A floor scrubber's bumper slides back 25 mm on two bars under the chassis; this is the right-hand bar, 400 a year, in splashed detergent. Measured in mm from the machine's centre line (x), a cross line (y, rearward) and the floor (z), it hangs from two 8 mm plates, 48 wide, at y 74 and 198, with outer faces at x 280. A third plate there, at y -190, brings up to 500 N upward from a guard wheel. The bumper slides over a nylon washer on top, at z 109, round an M6 screw at (298, 215) that holds it down. A track roller stands at (298, 168) on a 6 mm shank, 8 long, with M6 below. A spring of 15 mm diameter lies along x 292.5, z 99, and bears at y -186 with up to 55 N. A switch sits against x 305 on two M4 screws at y -40 and -20, z 99.

The guard wheel sizes the section. It stands 240 mm ahead of the front hanger's edge, so a bar 25 wide and 20 high sees 500 × 240 / (25 × 20² / 6) = 72 MPa. Mild steel S235 does that easily and welds to the hangers. Flat bar comes in this section, so the piece is only sawn to 438 mm, drilled and tapped, then coated with the welded chassis.

The front end has a 16 mm bore, 22 mm deep, which seats the spring and keeps it from buckling sideways. It leaves just 2 mm above and below, which is enough at the free end, where the bending moment is small. The track roller's hole is reamed from above for the plain shank and tapped M6 below it, because the bumper turns about this point and a thread alone would locate it loosely. The sensor's M4 holes run across at mid-height, where bending stress is lowest.

CAD program (CadQuery, mm):

```python
"""Right rail. The origin lies in the middle of its section, at the machine's x 292.5 and z 99; y is the machine's own."""

import cadquery as cq

SIDES = (1, -1)
GUIDE_X = 298
GUIDE_Y = 215
RAIL_X = 280
RAIL_W = 25
RAIL_H = 20
RAIL_Y = (-208, 230)
SPRING_D = 15
SPRING_SEAT = 22
SENSOR_Y = -30
SENSOR_SCREW = 10
TRACK_Y = 168
TRACK_STUD = (6, 16)

RAIL_MID = RAIL_X + RAIL_W / 2


def rail():
    """Carries the bumper; its front end seats a spring."""
    return (
        cq.Workplane("XZ", origin=(0, RAIL_Y[1], 0))
        .rect(RAIL_W, RAIL_H)
        .extrude(RAIL_Y[1] - RAIL_Y[0])
        .faces(">Z").workplane(origin=(0, 0, 0))
        .pushPoints([(GUIDE_X - RAIL_MID, GUIDE_Y)])
        .hole(6)
        .faces("<Y").workplane(origin=(0, 0, 0))
        .hole(SPRING_D + 1, SPRING_SEAT)
        .faces(">X").workplane(origin=(0, 0, 0))
        .pushPoints([(SENSOR_Y + s * SENSOR_SCREW, 0) for s in SIDES])
        .hole(4)
    )


def make_right_rail():
    return (
        rail()
        .faces(">Z").workplane(origin=(0, 0, 0))
        .pushPoints([(GUIDE_X - RAIL_MID, TRACK_Y)])
        .hole(TRACK_STUD[0])  # reamed H7 for the plain shank of a KR16, and tapped M6 under this
    )


result = make_right_rail()
```
